Five robots a year need an upright that carries a signal tower's lamps and hides their 5 mm cable. Heights count from its lower end: it stands in a 34.3 mm round socket 45 mm deep, whose outer side has a 5.5 mm hole at 22.5 mm, and at 220 mm it receives the tower's base, 38 mm across with a plain spigot 21.8 mm thick and 20 mm long. The tower's top is at 377 mm, where a hand may pull with 50 N in any direction; it lives outdoors.

A round tube fits both neighbours and is its own cable duct. Aluminium tube of 34 mm with a 6 mm wall enters the socket with 0.3 mm of play, less its coating, and its 22 mm bore takes the spigot directly, with 0.2 mm. Extruded tube may be off by 0.3 mm or more in diameter, as much as either play, so both ends are measured: where they are tight, the lower 45 mm is turned to 34 mm and the upper 21 mm bored to 22 mm. It is sawn to 220 mm and powder-coated with its bore and both threads plugged, for a coat of 0.08 mm would take 0.16 mm of the spigot's play.

Strength does not need that wall: 50 N acting 332 mm above the socket's mouth gives 16.6 N m, and over a section modulus of 3180 mm3 only 5 MPa. The threads do need it. Each end has one M5 tapped through a single wall, and 6 mm gives a full thread with no nut inside, where the cable runs.

The lower thread, at 22.5 mm, meets the socket's hole. The upper one, 10 mm below the top on the opposite side, takes a set screw that bears on the spigot's middle.

The part in build123d (millimetres):

```python
"""Tower pole."""

from build123d import *

POLE_D = 34
POLE_Z = (745, 965)
FOOT_TOP = 790
X = Vector(1, 0, 0)
Z = Vector(0, 0, 1)
SUB = Mode.SUBTRACT
STANDING = (Align.CENTER, Align.CENTER, Align.MIN)


def facing(point, way):
    """The place at a point whose z axis points one way."""
    return Plane(Vector(point), z_dir=Vector(way)).location


def rods(starts, way, d, length, mode=Mode.ADD):
    with Locations(*[facing(p, way) for p in starts]):
        Cylinder(d / 2, length, align=STANDING, mode=mode)


def rod(start, way, d, length, mode=Mode.ADD):
    rods([start], way, d, length, mode)


def bores(starts, way, d, depth):
    rods(starts, way, d, depth, SUB)


POLE_WALL = 6


def pole_screws():
    return (FOOT_TOP - POLE_Z[0]) / 2, POLE_Z[1] - POLE_Z[0] - 10


with BuildPart() as pole:
    rod((0, 0, 0), Z, POLE_D, POLE_Z[1] - POLE_Z[0])
    bores([(0, 0, 0)], Z, POLE_D - 2 * POLE_WALL, POLE_Z[1] - POLE_Z[0])
    bores([(0, 0, pole_screws()[0])], -X, 5, POLE_D)
    bores([(0, 0, pole_screws()[1])], X, 5, POLE_D)

result = pole.part
```
